A child's thumb rests on this grip to rock a lever on a toy's remote. Sizes in mm from the lever's pivot axis.

- The lever's stem stands upright, 3.8 x 6 at its tip and drafted 0.6°. Its long side lies along the axis. The grip's foot is to sit 7.5 above the axis and the stem ends at 13.
- The lever swings 21.8° each way, and 26° when forced.
- Below it the housing rises in a mound, crown 5.35 above the axis, falling away on a 36.5 radius in the direction of swing. The grip must never touch it.
- Thumb force is 2 N at most, sideways.
- No sharp edges, and no sink marks where the thumb lies.
- White; 400,000 a year.

A thumb pushes best on a broad bar set across the swing. The grip is 20 mm long and 7 mm wide at its foot, and 8.5 mm high. Its corners have a 3.2 mm radius, its sides 2° of taper and its upper edge a 2.7 mm rounding. A thumb can reach the foot's outer edge too. Left square, it would miss the call for no sharp edges, so it has a 0.5 mm rounding. The mould parts at the top of that rounding, 0.5 mm above the foot.

The 7 mm width also keeps it off the housing. At 26° the lowest point of the foot's rounding is 8 cos 26° − 3 sin 26° − 0.5 = 5.4 mm above the axis. The mound there is 4.8 mm high, so over 0.5 mm remains.

It is injection-moulded ABS. The socket is drafted like the stem, with 0.03 mm a side, so the stem centres itself and the glue film stays thin. At 5.5 mm deep it takes all of the stem above the foot.

A solid bar would sink on top. Two hollows, 3.4 x 3.6 mm and as deep as the socket, core out the ends and leave 3 mm under the thumb.

The model, in FreeCAD:

```python
"""Paddle. Its foot lies at z = 0, 7.5 mm above the lever's pivot axis, which runs along y."""

import math
import FreeCAD as App
import Part
from FreeCAD import Vector

DRAFT = 0.6
REMOTE_DRAFT = 2
PADDLE = (7, 20, 8.5)
CORNER = 3.2
STEM = (3.8, 6, 5.5)
SLOPE = math.tan(math.radians(DRAFT))


def rib(x0, x1, y0, y1, root, tip):
    """A rib with this outline at its tip, drafted toward its root."""
    grow = (tip - root) * SLOPE
    # makeWedge tapers along y, so the rib is stood up onto z
    wedge = Part.makeWedge(x0 - grow, root, -y1 - grow, -y1, x0,
                           x1 + grow, tip, -y0 + grow, -y0, x1)
    return wedge.rotated(Vector(0, 0, 0), Vector(1, 0, 0), 90)


def block_at(at, size, grow, root, tip):
    return rib(at[0] - size[0] / 2 - grow, at[0] + size[0] / 2 + grow,
               at[1] - size[1] / 2 - grow, at[1] + size[1] / 2 + grow, root, tip)


def paddle_hollows():
    """The socket for the lever's stem, and a core each side of it."""
    return [block_at((0, 0), STEM, 0.03, 0, STEM[2]),
            *(block_at((0, s * 6.2), (3.4, 3.6), 0, 0, STEM[2]) for s in (-1, 1))]


def paddle_body():
    """The drafted block: two crossing slabs, with a quarter cone in each corner."""
    length, width, height = PADDLE[1] / 2, PADDLE[0] / 2, PADDLE[2]
    inset = height * math.tan(math.radians(REMOTE_DRAFT))
    cx, cy = width - CORNER, length - CORNER

    across = Part.makePolygon([
        Vector(-width, -cy, 0), Vector(width, -cy, 0),
        Vector(width - inset, -cy, height), Vector(-width + inset, -cy, height),
        Vector(-width, -cy, 0)])
    along = Part.makePolygon([
        Vector(-cx, -length, 0), Vector(-cx, length, 0),
        Vector(-cx, length - inset, height), Vector(-cx, -length + inset, height),
        Vector(-cx, -length, 0)])
    slab = Part.Face(across).extrude(Vector(0, 2 * cy, 0))
    parts = [Part.Face(along).extrude(Vector(2 * cx, 0, 0))]

    for x, y, turn in ((cx, cy, 0), (-cx, cy, 90), (-cx, -cy, 180), (cx, -cy, 270)):
        centre = Vector(x, y, 0)
        cone = Part.makeCone(CORNER, CORNER - inset, height, centre, Vector(0, 0, 1), 90)
        parts.append(cone.rotated(centre, Vector(0, 0, 1), turn))
    return slab.multiFuse(parts).removeSplitter().Solids[0]


paddle = paddle_body()
paddle = paddle.makeFillet(2.7, [e for e in paddle.Edges if e.CenterOfMass.z > PADDLE[2] - 0.001])
# a thumb reaches the foot's outer edge too
paddle = paddle.makeFillet(0.5, [e for e in paddle.Edges if e.CenterOfMass.z < 0.001])
paddle = paddle.cut(paddle_hollows())

result = paddle
Part.show(result)
```
